This is the fixed jaw of a cable clamp inside a sheet-steel plug box, and it must keep a 100 N pull on a 20 mm PVC cable and 50 N on a 6 mm one away from their solder joints. Measured from the large cable's axis, the box's 1.5 mm steel wall lies 14 mm away, and the small cable's axis is 12 mm to one side and 7 mm toward that wall. A loose jaw 15 mm long presses from the opposite side and stops 4.4 mm from the axis on the wall's side of it, drawn by two M3 screws that lie 18.1 mm from the axis on the small cable's side and 13.1 mm on the other and reach 11 mm toward the wall; the box leaves 22 mm and 16.5 mm on those two sides, sees 0 to 60 C, and is built 2,000 times a year.

Both pulls end in the box's wall, so the pad is mild steel, which welds to it with two fillets; nickel plating follows. The outline, with the small cable's seat, is laser-cut from 15 mm plate, matching the loose jaw's length. The pulls try to tip it: (100 x 14 + 50 x 7) / 15 = 117 N of lift at one edge, which the welds take.

The pad is 7.4 mm thick, so its face lies 6.6 mm from the large cable's axis. That leaves a 2.2 mm gap to the loose jaw, and the screws tighten on the cables instead of on metal. It also gives them 4.4 mm of thread.

The seats bite 1.2 mm into the large jacket and 0.4 mm into the small one. In the large seat, two grooves 3 mm wide and 0.7 mm deep, cut with an 18 mm disc, leave three ribs that key into the PVC. The small seat is a half-round, so that cable can be laid in from the open side. The grip is still to be tested.

The model, in CadQuery:

```python
"""Clamp pad. It cradles both cables, which run along z; y points to the wall that it is welded to.

The large cable's axis is at x = 23.5, y = 0, and the small cable lies on the side of smaller x.
"""

import cadquery as cq

MAIN_D, BRANCH_D = 20, 6  # the two cables
EDGE = 0.5
HALF = 14
MAIN_V, BRANCH_V, BRANCH_Z = 23.5, 11.5, (MAIN_D - BRANCH_D) / 2
CLAMP_VS = (5.4, 36.6)
CLAMP_T = 15
CLAMP_END = 3
PAD_T = 7.4
MAIN_BITE = 1.2
BRANCH_BITE = 0.4
JAW_RIB_W, JAW_RIB_H, JAW_GROOVE_D = 3, 0.7, 18  # three ribs in each jaw

CLAMP_L = CLAMP_VS[1] - CLAMP_VS[0] + 2 * CLAMP_END
JAW_GROOVE_Y = (MAIN_D - JAW_GROOVE_D) / 2 - MAIN_BITE + JAW_RIB_H


def rod(d, x, y, z0, z1):
    """A round step about z."""
    return cq.Workplane("XY", origin=(x, y, z0)).circle(d / 2).extrude(z1 - z0)


def ribbed_seat(body, side):
    """The main cable's seat in the jaw on that side of it; two grooves leave three ribs."""
    body = body.cut(rod(MAIN_D, MAIN_V, -side * MAIN_BITE, -CLAMP_T / 2, CLAMP_T / 2))
    for z in (-JAW_RIB_W, JAW_RIB_W):
        body = body.cut(rod(JAW_GROOVE_D, MAIN_V, side * JAW_GROOVE_Y, z - JAW_RIB_W / 2, z + JAW_RIB_W / 2))
    return body


pad = (
    cq.Workplane("XY", origin=(sum(CLAMP_VS) / 2, HALF - PAD_T / 2, 0))
    .box(CLAMP_L, PAD_T, CLAMP_T)
    .edges("|Z")
    .fillet(EDGE)
    .cut(rod(BRANCH_D, BRANCH_V, BRANCH_Z - BRANCH_BITE, -CLAMP_T / 2, CLAMP_T / 2))
)
pad = ribbed_seat(pad, 1)
pad = pad.cut(cq.Workplane("XZ").pushPoints([(v, 0) for v in CLAMP_VS]).circle(3 / 2).extrude(-HALF))

result = pad
```
